Each centrifuge comes with two rotors, and in each a small cap shuts in the wire clip that grips the hub, keeps spills out of the coupling and takes the thumb that pushes the rotor on with up to 30 N. It sits in a 1 mm deep seat in a rotor of glass-filled nylon 6, 19.1 mm wide for the first 0.3 mm and 18.76 mm below; on the seat's floor lies the clip, a hairpin of 0.7 mm wire with legs 4 mm apart between centres, reaching 7.4 mm to one side of the axis and 7.95 mm to the other, whose legs must each move out 0.3 mm as the hub's 3.9 mm head passes to end 4.2 mm above the floor. From 4 mm up, neighbouring tubes leave a 17 mm circle; it turns at 5,000 rpm and is wiped with 70% ethanol; 40,000 a year.

Since the rotor is glass-filled nylon 6, the cap is moulded in the same material and can be welded to it. Its 19 mm flange is centred by the seat's upper step and melts into the lower one, which is 0.24 mm smaller. If the rotor is pushed on by its body, the clip presses up on the cap with at most 30 N. The weld, 0.7 mm high all round, then sees 30 / (π x 19 x 0.7) = 0.7 MPa.

A recess 0.9 mm deep in the underside takes the 0.7 mm wire. It fits closely round the bend to hold the clip, but is 6.4 mm wide at the legs. Each leg can move out 0.85 mm. It needs 0.3 at the hub but, since it swings out from the bend, about 0.7 at its tip, which leaves 0.15 mm.

The closed boss is 13 mm wide and 7 mm high. Its hollow is 5.5 mm deep and clears the hub's tip by 1.3 mm. The 1.5 mm roof keeps spills out and takes the thumb.

The part in OpenSCAD (millimetres):

```openscad
// Rotor cap.

$fn = 96;

RIB = 1.3;
CAP_D = 19;
CAP_BOSS_D = 13;
CAP_H = 7;
CLIP_WIRE = 0.7;
CLIP_R = 2;
CLIP_BACK = 5.6;
CLIP_FRONT = 7.4;

r = CAP_D / 2;
boss = CAP_BOSS_D / 2;
room = CLIP_WIRE + 0.2;
eps = 0.01;

function xy(p) = [p[0], p[1]];
function unit(v) = v / norm(v);

// The arc that rounds corner c between its neighbours a and b.
function fillet(a, c, b, radius, steps = 16) =
    let (
        u = unit(a - c),
        v = unit(b - c),
        half = acos(u * v) / 2,
        inward = unit(u + v),
        centre = c + inward * radius / sin(half),
        middle = atan2(-inward[1], -inward[0]),
        sweep = sign(cross(-u, v)) * (180 - 2 * half)
    )
    [for (i = [0:steps])
        let (t = middle + sweep * (i / steps - 0.5))
        centre + radius * [cos(t), sin(t)]];

// A solid of revolution about z from [radius, z] corners; a third number rounds its corner.
module turned(profile) {
    n = len(profile);
    rotate_extrude()
        polygon([for (i = [0:n - 1])
            let (p = profile[i])
            each len(p) == 3
                ? fillet(xy(profile[(i + n - 1) % n]), xy(p), xy(profile[(i + 1) % n]), p[2])
                : [p]]);
}

module slot(separation, height) {
    hull()
        for (x = [-separation / 2, separation / 2])
            translate([x, 0]) circle(d = height);
}

difference() {
    turned([
        [r, 0],
        [r - 0.1, room + RIB, 0.6],
        [boss + 0.2, room + RIB],
        [boss, CAP_H, 1.5],
        [0, CAP_H],
        [0, CAP_H - 1.5],
        [boss - 1.5, CAP_H - 1.5, 0.4],
        [boss - RIB, 0]
    ]);

    // holds the clip's bend and leaves its legs free to spread
    translate([0, 0, -eps])
        linear_extrude(room + eps) {
            slot(2 * CLIP_BACK, 2 * CLIP_R + CLIP_WIRE + 0.2);
            translate([0, -(CLIP_R + 1.2)])
                square([CLIP_FRONT + 0.15, 2 * CLIP_R + 2.4]);
        }
}
```
